A cook with greasy fingers sets a waffle iron's thermostat with this knob, over 270°. The shaft is 6 mm, flatted to 4.6 mm on the side that the pointer faces, and ends 17 mm above the panel; a barbed D-shaped spring clip, 0.4 mm thick and 7 mm long, grips it. Two screw heads, 7.6 mm across and 2.2 mm high, sit on the panel 14 mm either side of the axis. Scale ticks begin at 25 mm radius. A bright ring will be glued round the knob: 39.4 mm bore, 47 mm outside, 4 mm high, with a triangular notch that reaches 22.6 mm from the axis. Production is 1,500 a year, for a warm, steamy place.

Warmth, steam and grease suit glass-filled PBT, and the yearly number carries a small injection mould. Everything is cored from the hidden underside, with walls of about 2 mm, but up to about 4 mm round the upper part of the hub, and with draft except in the clip's seat.

Greasy fingers need something to turn, so a bar 13 mm wide crosses the 39 mm body and rises to 23 mm. The hub's mouth takes the spring clip over 7 mm. Beyond it a closer bore guides the shaft and ends 14 mm deep. The shaft's end therefore holds the knob 3 mm off the panel, 0.8 mm above the screw heads.

The hub widens to 10.3 mm at its top, where the tapering bar is only 10.06 mm wide. A full round there would break through each of the bar's sides by up to 0.12 mm over its last millimetre, where the fingers press, so the hub ends flush with them. A top 10 mm across would stay inside too, but would cut the hub's draft from 0.7° to 0.3°.

A flange 2 mm thick and 49 mm across carries the bright ring and stops just inside the ticks. The triangular nib on it is the pointer. It also fills the ring's notch with 0.2 mm of play, so the ring can't creep round.

The part in CadQuery (millimetres):

```python
"""Dial knob. z = 0 is its underside, 3 mm above the panel; the pointer faces +y."""

import math

import cadquery as cq

SHAFT_D = 6
SHAFT_FLAT = 4.6
SHAFT_L = 17
KNOB_LIFT = 3
KNOB_WALL = 2
KNOB_BAR = 13
DIAL_D = 39
BEZEL_D = 47
BEZEL_H = 4
HUB_D = 9.8
HUB_DEPTH = SHAFT_L - KNOB_LIFT
LINER_T = 0.4
LINER_L = 7


def turned(*outline):
    """A round body about z from (radius, z) corners."""
    return cq.Workplane("XZ").polyline(outline).close().revolve(360, (0, 0), (0, 1))


def shaft_section(grow=0.0):
    r = SHAFT_D / 2 + grow
    flat = SHAFT_FLAT - SHAFT_D / 2 + grow
    x = math.sqrt(r**2 - flat**2)
    return cq.Workplane("XY").moveTo(-x, flat).threePointArc((0, -r), (x, flat)).close()


def bar_knob(d, body_h, bar_h):
    """A hollow round body with a cored finger bar, and a hub for the spring clip that grips the shaft."""
    body = (
        turned((0, 0), (d / 2, 0), (d / 2 - body_h / 50, body_h), (0, body_h))
        .faces(">Z")
        .edges()
        .fillet(1.5)
    )
    bar = (
        cq.Workplane("XY", origin=(0, 0, body_h - KNOB_WALL))
        .placeSketch(cq.Sketch().rect(KNOB_BAR, d - 3).vertices().fillet(4))
        .extrude(bar_h - body_h + KNOB_WALL, taper=6)
        .faces(">Z")
        .edges()
        .fillet(1.5)
    )
    cavity = cq.Workplane("XY").circle(d / 2 - KNOB_WALL - 0.3).extrude(body_h - KNOB_WALL, taper=2)
    core = (
        cq.Workplane("XY", origin=(0, 0, body_h - KNOB_WALL))
        .rect(KNOB_BAR - 2 * KNOB_WALL, d - 3 - 2 * KNOB_WALL)
        .extrude(bar_h - body_h, taper=6)
        .edges("not #Z")
        .fillet(2)
    )
    hub_h = bar_h - KNOB_WALL
    hub = turned((0, 0), (HUB_D / 2, 0), (HUB_D / 2 + 0.25, hub_h), (0, hub_h))
    bore = turned((0, 0), (2.2, 0), (1.8, hub_h), (0, hub_h)).translate((0, (SHAFT_FLAT - SHAFT_D) / 2, 0))
    return (
        body.union(bar)
        .cut(cavity.union(core).cut(hub))  # so the hub can't break through the bar's sides
        .cut(shaft_section(LINER_T).extrude(LINER_L))
        .cut(shaft_section(LINER_T - 0.15).extrude(HUB_DEPTH, taper=0.6))  # it guides the shaft's end
        .cut(bore)
    )


def pointer():
    """The dial's nib, which also keys the bezel."""
    return (
        cq.Workplane("XY")
        .transformed(offset=(0, DIAL_D / 2 - 0.7, 0), rotate=(0, 0, 90))
        .polygon(3, 2 * 3.4)
        .extrude(BEZEL_H, taper=1)
    )


flange = turned(
    (DIAL_D / 2 - 1, 0),
    (BEZEL_D / 2 + 1.05, 0),
    (BEZEL_D / 2 + 1, KNOB_WALL),
    (DIAL_D / 2 - 1, KNOB_WALL),
)

result = bar_knob(DIAL_D, 9, 23).union(flange).union(pointer().translate((0, 0, KNOB_WALL)))
```
